The forks of a driverless pallet truck need closed tips. Each fork is a steel channel, open side down, 170 mm wide over its 5 mm flanges. The flanges stop 80 mm short of the tip, where they hang 33 mm below the underside of the top plate. The top plate runs on to the tip and will be trimmed to your outline.

The tip enters a pallet opening 227 mm wide, sometimes off centre, and must steer itself past the wooden blocks without catching. It will bump pallets at up to 0.3 m/s with a 440 kg truck behind it.

An M12 x 1 sensor, 32 mm long with an 18 mm nut, looks straight ahead from the middle of the tip, 16 mm below the top plate. Two forks per truck, 100 trucks a year.

The tip has to find the opening, so it should be much narrower than the fork and have no step where it joins. I bend one strip into a blunt wedge: 84 mm wide at the front, running back at about 29 degrees to meet the flanges flush at 170 mm. A block that touches the slope slides along it onto the flange.

The strip is 5 mm S235, like the flanges in thickness, and 33 mm high, so its lower edge continues theirs. It is laser-cut and folded at two corners of 12 mm outside radius, which don't dig into wood. It is welded under the top plate and to the flange ends, so a bump goes into the fork along its sides.

The sensor screws into an M12 x 1 thread in the front face, almost at mid-height, with its nut behind. The steel around it takes the knocks.

CAD program (CadQuery, mm):

```python
"""Fork nose, placed as on the truck with its forks raised by 120: x = 0 is the fork's heel, y = 0 its middle and z = 0 the floor. The tip is at x = -1150, the top plate's underside at z = 200."""

import math
import cadquery as cq


LIFT = 120
FORK_L = 1150
FORK_W = 170
FORK_T = 5
FORK_TOP = 85 + LIFT
FLANGE_END = -1070
TIP_H = 38
TIP_W = 84
TIP_R = 12
TIP_SENSOR_Z = 184
SENSOR_D = 12

NOSE_ROOT = FLANGE_END - FORK_T / 2
NOSE_ANGLE = math.atan2((FORK_W - TIP_W) / 2, NOSE_ROOT + FORK_L)
SIN, COS = math.sin(NOSE_ANGLE), math.cos(NOSE_ANGLE)

# Centre of the bend, shared by its outer and inner radii
BEND_X = -FORK_L + TIP_R
BEND_Y = TIP_W / 2 - TIP_R * COS / (1 + SIN)
INNER_R = TIP_R - FORK_T

# Half of the bent sheet, mirrored about the fork's middle
nose = (
    cq.Workplane("XY", origin=(0, 0, FORK_TOP - TIP_H))
    .moveTo(-FORK_L, 0)
    .lineTo(-FORK_L, BEND_Y)
    .tangentArcPoint((BEND_X - TIP_R * SIN, BEND_Y + TIP_R * COS), relative=False)
    .lineTo(NOSE_ROOT, FORK_W / 2)  # runs out flush with the flanges, so that a pallet's block slides along it
    .lineTo(NOSE_ROOT + FORK_T * SIN, FORK_W / 2 - FORK_T * COS)
    .lineTo(BEND_X - INNER_R * SIN, BEND_Y + INNER_R * COS)
    .tangentArcPoint((-FORK_L + FORK_T, BEND_Y), relative=False)
    .lineTo(-FORK_L + FORK_T, 0)
    .close()
    .extrude(TIP_H - FORK_T)
    .mirror("XZ", union=True)
)

sensor_hole = (
    cq.Workplane("YZ", origin=(-FORK_L, 0, TIP_SENSOR_Z))
    .circle(SENSOR_D / 2)
    .extrude(FORK_T)
)

result = nose.cut(sensor_hole)
```
